A radio-tag reader has to hang in the floor of a driverless tractor, close to the tags in the hall's floor but never touching it. The reader is 80 × 80 × 20 mm, weighs 0.22 kg, and has M4 threads on its top face 24 mm either side of its centre and a 10 mm cable outlet in the middle. The tractor's 12 mm floor plate, with its top 45 mm above ground, has a 108 mm square opening for it and M5 threads 66 mm either side of the same centre. At least 20 mm must stay free under the reader; the place is dry but dusty, and 150 are wanted a year.

Hung from the top of the floor plate, a 20 mm reader ends 25 mm above ground, which meets the clearance without spacers. So the part is simply a flat strip across the opening, 50 × 152 mm.

It is laser-cut from 3 mm 5052 aluminium, which needs no coating in a dry hall. The load is only 0.22 kg, so 3 mm is ample across the 132 mm between the outer screws. At 50 mm wide it covers only part of the opening, which leaves the reader's edges in view from above. All five holes lie on one line: two of 5.5 mm for the floor's M5 screws, two of 4.5 mm for the reader's M4 screws, and one of 14 mm for the cable outlet. The reader is screwed on at the bench, and both drop in together from above.

CAD program (build123d, mm):

```python
"""Tag plate."""

from build123d import *

SIDES = (-1, 1)  # left, right
SENSOR_PLATE_T = 3
TAG_SIZE = (80, 80)
CLEAR = {3: 3.4, 4: 4.5, 5: 5.5, 6: 6.6, 8: 9, 10: 11, 12: 13.5}
CUT = Mode.SUBTRACT


def sensor_plate_screws(size):
    return [(0, s * (size[1] / 2 + 26)) for s in SIDES]


def sensor_screws(size):
    return [(0, s * size[1] * 0.3) for s in SIDES]


size = TAG_SIZE
lead_y = 0

with BuildPart() as plate:
    with BuildSketch():
        RectangleRounded(50, size[1] + 72, 6)
        for points, d in ((sensor_plate_screws(size), CLEAR[5]), (sensor_screws(size), CLEAR[4]), ([(0, lead_y)], 14)):
            with Locations(*points):
                Circle(d / 2, mode=CUT)
    extrude(amount=SENSOR_PLATE_T)

result = plate.part
```
